- Turns the output of a lift's gearmotor into the stroke of a pull rod; throw 30 mm.
- Datum: the output flange's face and axis.
- Output flange: 80 across, pilot 31.5 x 4, M8 threads on a 63 circle at 45°, 90° and 135° to each side of an 8 mm dowel hole.
- Rod bearing: inner ring 20 bore, 16 wide, its middle 35.3 from the flange face. The ring must be clamped. The rod is 15 thick, with an eye of 25 radius round the pin.
- The pin is a shoulder screw, 20 x 20 with an M16 thread.
- Torque 177 N m in work and 394 N m at peak. The rod's pull reaches 12.7 kN.
- It swings about 140° and back for each lift. Dry, indoors.
- 1,000 needed yearly.

At the peak the pin presses on its seat with only 4 mm of its 20 mm shoulder: 12.7 kN / 80 mm² = 159 MPa before any bending. That calls for heat-treated 42CrMo4, milled from flat bar. Pilot seat and dowel hole are cut in one set-up, and the pin's seat on the other face is set from the pilot, so the throw is true.

The body is 26 thick, with a hub of 42 radius tapering to an eye of 18. Six M8 screws at 25 kN hold 6 x 25 x 0.15 x 31.5 mm, about 700 N m, by friction, so the dowel only sets the angle.

The rod's eye sweeps over the screws nearest the pin, so all heads are sunk 9 mm, 1 below the face. A boss 24 across and 1.3 high carries the bearing's ring and keeps the rod off the crank.

Pin seat and ring together are 21 long and the shoulder 20, so the pin's head clamps the ring.

The part in FreeCAD (millimetres):

```python
"""Crank. Six screws hold it on the reducer's flange, with 700 N m of friction. The pin's shoulder stops short in its seat, so that its head clamps the ball's ring on the boss.
The origin lies on the output's axis, in the crank's face toward the rod. The flange's face is at z = 26, and +z points into the reducer."""

import math
import FreeCAD as App
import Part
from FreeCAD import Vector

CRANK_R = 30
LINK_T = 15
CRANK_T = 26
EYE_R = 18
CRANK_HUB_R = 42
OUTPUT_BOLT_R = 31.5
OUTPUT_PILOT = 31.5
OUTPUT_PILOT_L = 4
PIN_D = 20
END_PLAY = 0.3
FLANGE_T = 1.5
BALL_JOINT = (20, 35, 16, 12)  # GE 20 UK: bore, outside, inner and outer width
CLEAR = {3: 3.4, 4: 4.5, 5: 5.5, 6: 6.6, 8: 9, 10: 11}
DOWEL_SEAT = 7.98
LEAD_IN = 0.5
Z = Vector(0, 0, 1)
DOWN = Vector(0, 0, -1)
SIDES = (1, -1)  # to each side of the dowel


def sin(a):
    return math.sin(math.radians(a))


def cos(a):
    return math.cos(math.radians(a))


def polar(r, angle):
    return r * cos(angle), r * sin(angle)


def level(points, z):
    return [Vector(x, y, z) for x, y in points]


def bores(shape, points, d, depth, into=DOWN):
    """Plain holes in the shape, from each point inward."""
    return shape.cut([Part.makeCylinder(d / 2, depth, p, into) for p in points])


def seats(shape, points, d, depth, into=DOWN):
    """Reamed or bored holes with a lead-in."""
    shape = bores(shape, points, d, depth, into)
    return shape.cut([Part.makeCone(d / 2 + LEAD_IN, d / 2, LEAD_IN, p, into) for p in points])


def taper_bar(a, ra, b, rb):
    """The face within two circles and their tangents."""
    way = math.degrees(math.atan2(b[1] - a[1], b[0] - a[0]))
    spread = math.degrees(math.acos((ra - rb) / math.dist(a, b)))

    def on(c, r, angle):
        x, y = polar(r, angle)
        return Vector(c[0] + x, c[1] + y, 0)

    a1, a2 = on(a, ra, way - spread), on(a, ra, way + spread)
    b1, b2 = on(b, rb, way - spread), on(b, rb, way + spread)
    edges = [
        Part.LineSegment(a1, b1).toShape(),
        Part.Arc(b1, on(b, rb, way), b2).toShape(),
        Part.LineSegment(b2, a2).toShape(),
        Part.Arc(a2, on(a, ra, way + 180), a1).toShape(),
    ]
    return Part.Face(Part.Wire(edges))


CRANK_EYE, CRANK_DOWEL = (-CRANK_R, 0), (OUTPUT_BOLT_R, 0)
CRANK_BOLTS = [polar(OUTPUT_BOLT_R, side * angle) for side in SIDES for angle in (45, 90, 135)]
ROD_GAP = FLANGE_T + END_PLAY  # between the crank's face and the rod
CRANK_BOSS, CRANK_BOSS_D, CRANK_PIN_SEAT, CRANK_SINK = ROD_GAP + (LINK_T - BALL_JOINT[2]) / 2, 24, 5, 9


def crank_blank():
    blank = taper_bar((0, 0), CRANK_HUB_R, CRANK_EYE, EYE_R).extrude(Vector(0, 0, CRANK_T))
    boss = Part.makeCylinder(CRANK_BOSS_D / 2, CRANK_BOSS, Vector(*CRANK_EYE, 0), DOWN)
    return blank.fuse(boss).removeSplitter()


crank = crank_blank()
crank = seats(crank, [Vector(0, 0, CRANK_T)], OUTPUT_PILOT, OUTPUT_PILOT_L + 1)
crank = seats(crank, [Vector(*CRANK_DOWEL, CRANK_T)], DOWEL_SEAT, CRANK_T)
crank = bores(crank, level(CRANK_BOLTS, 0), CLEAR[8], CRANK_T, Z)
crank = bores(crank, level(CRANK_BOLTS, 0), 15, CRANK_SINK, Z)
crank = bores(crank, [Vector(*CRANK_EYE, CRANK_T)], 16, CRANK_T + CRANK_BOSS)
crank = bores(crank, [Vector(*CRANK_EYE, -CRANK_BOSS)], PIN_D, CRANK_PIN_SEAT, Z)

result = crank.removeSplitter()
Part.show(result)
```
